- White housing round a robot's charging plug and its metal frame. Datum: tool axis, at the box's top face; distances run forward and down.
- Above: an adapter 76 mm across, with a 64 mm boss that reaches 3 mm down to the frame.
- Frame and clamp inside: 64 mm wide, from 118 to 78 forward, down to 61.5. From there to 28 behind, the frame is only a plate, down to 10, with a waist 42 mm wide from 77 to 27 forward. They go in from below. An M4 thread in the frame's flank lies 98 forward, 27 down.
- Plug shank: 32 mm, axis 37 down, leaving forward. It shifts 2.5 mm or tilts 5° about a point 98 forward. Its wide shoulder begins 127 forward.
- Same side as the M4: M32 conduit fitting, 38 forward, 35 down; camera, 8 mm, looking forward, 23.5 off centre, 8.5 down.
- A 2.5 mm lid closes the bottom with four M3 screws. A tongue on it closes the front below the plug.
- The conduit hangs about 10 N on it; the frame takes the plug's force.
- Indoors; 60 a year.

The frame carries the plug, so this is a cover with one small load, the conduit's. I print it in PA12 with 3 mm walls, 2.5 mm at the top, and paint it.

It is 166 x 72 x 65 mm and open below, so that the frame can go in after it. The top wall lies in the 3 mm between adapter and frame and is trapped there, with a 64.4 mm hole round the boss. One countersunk M4 through a boss on the flank stops it turning.

The top wall needs play in those 3 mm. The print can add 0.3 mm and the paint 0.05 mm on each face, 0.4 mm in all. A 3 mm wall would grow to 3.4 mm; the frame's screws would then clamp on plastic, which creeps, and not on the adapter's boss. So the top wall is thinned from inside to 2.5 mm: it grows to 2.9 mm at most, which leaves 0.1 mm for the boss's own tolerance.

The front is slotted from below, 39 mm wide, since the plug goes in after the box. That leaves 3.5 mm round the shank. It moves 2.5 mm when it shifts, and 26 x tan 5° = 2.3 mm at the front face when it tilts.

Four blocks on the side walls hold M3 inserts for the lid, set 2.5 mm up so that it lies flush.

The model, in FreeCAD:

```python
"""Plug box. The tool axis is z, which points up; the box's top face lies at z = -127, and forward is -x."""

import FreeCAD as App
import Part
from FreeCAD import Vector

FLANGE_Z = -114
CLEARANCE = {2: 2.4, 2.5: 2.9, 3: 3.4, 4: 4.5, 5: 5.5, 6: 6.6, 8: 9}
COUNTERSINK = 2.3  # times the thread, for ISO 10642
X, Y, Z = Vector(1, 0, 0), Vector(0, 1, 0), Vector(0, 0, 1)

INSERT = 4
ADAPTER = 13
ADAPTER_PILOT = 62
TOOL_Z = FLANGE_Z - ADAPTER
TOOL_X, TOOL_WIDTH, TOOL_HEIGHT, TOOL_WALL = (-124, 42), 72, 65, 3
TOP_WALL = 2.5  # has play in the 3 mm between adapter and frame, for print and paint
PLUG_Z = -164
CLAMP_X = (-118, -78)
CLAMP_WIDTH = 64
PLUG_X = sum(CLAMP_X) / 2
PLUG_SLOT = 39
CAMERA = 8
CAMERA_AT = (23.5, -135.5)
ELBOW_FITTING_AT, FITTING_THREAD = (-38, -162), 32
BOX_STAY = Vector(PLUG_X, TOOL_WIDTH / 2, -154)
LID_SCREWS = [(x, y) for x in (-68, 34) for y in (-28, 28)]


def rod(diameter, start, way, length):
    return Part.makeCylinder(diameter / 2, length, start, way)


def rounded_box(xs, width, zs, radius):
    """A box with round upright edges."""
    box = Part.makeBox(xs[1] - xs[0], width, zs[1] - zs[0], Vector(xs[0], -width / 2, zs[0]))
    middle = (zs[0] + zs[1]) / 2
    return box.makeFillet(radius, [e for e in box.Edges if abs(e.CenterOfMass.z - middle) < 0.01])


def hollow_box(xs, width, zs, radius, wall, end_wall, open_end):
    """A printed box with round edges, open at its lower (-1) or upper (1) end; end_wall closes the other."""
    outside = rounded_box(xs, width, zs, radius)
    closed_z = zs[1] if open_end < 0 else zs[0]
    outside = outside.makeFillet(radius * 0.7, [e for e in outside.Edges if abs(e.CenterOfMass.z - closed_z) < 0.01])
    inside = rounded_box(
        (xs[0] + wall, xs[1] - wall),
        width - 2 * wall,
        (zs[0] + end_wall * open_end, zs[1] + end_wall * open_end),
        max(radius - wall, 1),
    )
    return outside.cut(inside)


LID_Z, STAY_GRIP = TOOL_Z - TOOL_HEIGHT, (TOOL_WIDTH - CLAMP_WIDTH) / 2 - 0.05
TOOL_FITTING = Vector(ELBOW_FITTING_AT[0], TOOL_WIDTH / 2, ELBOW_FITTING_AT[1])


def box_stay_screw():
    d, head = CLEARANCE[4], COUNTERSINK * 4
    return [
        Part.makeCone(head / 2, d / 2, (head - d) / 2, BOX_STAY, -Y),
        rod(d, BOX_STAY, -Y, STAY_GRIP + 1),
    ]


def plug_slot():
    """The slot for the plug, open at the lid."""
    x, r = TOOL_X[0], PLUG_SLOT / 2
    sides = Part.makePolygon([Vector(x, r, PLUG_Z), Vector(x, r, LID_Z), Vector(x, -r, LID_Z), Vector(x, -r, PLUG_Z)])
    arc = Part.Arc(Vector(x, -r, PLUG_Z), Vector(x, 0, PLUG_Z + r), Vector(x, r, PLUG_Z))
    return Part.Face(Part.Wire(sides.Edges + [arc.toShape()])).extrude(X * 5)


part = hollow_box(TOOL_X, TOOL_WIDTH, (LID_Z, TOOL_Z), 5, TOOL_WALL, TOP_WALL, -1)
blocks = [Part.makeBox(10, 9, 10, Vector(x - 5, y * 1.05 - 4.5, LID_Z + 2.5)) for x, y in LID_SCREWS]
part = part.multiFuse(blocks + [rod(12, BOX_STAY - Y, -Y, STAY_GRIP - 1)]).removeSplitter()

cutters = [
    rod(ADAPTER_PILOT + 2.4, Z * TOOL_Z, -Z, TOOL_WALL),
    rod(CAMERA + 0.3, Vector(TOOL_X[0], *CAMERA_AT), X, 5),
    rod(FITTING_THREAD + 0.4, TOOL_FITTING + Y, -Y, 5),
    plug_slot(),
]
cutters += [rod(INSERT, Vector(x, y, LID_Z + 2.5), Z, 7) for x, y in LID_SCREWS]
cutters += box_stay_screw()
for cutter in cutters:
    part = part.cut(cutter)

result = part.removeSplitter()
Part.show(result)
```
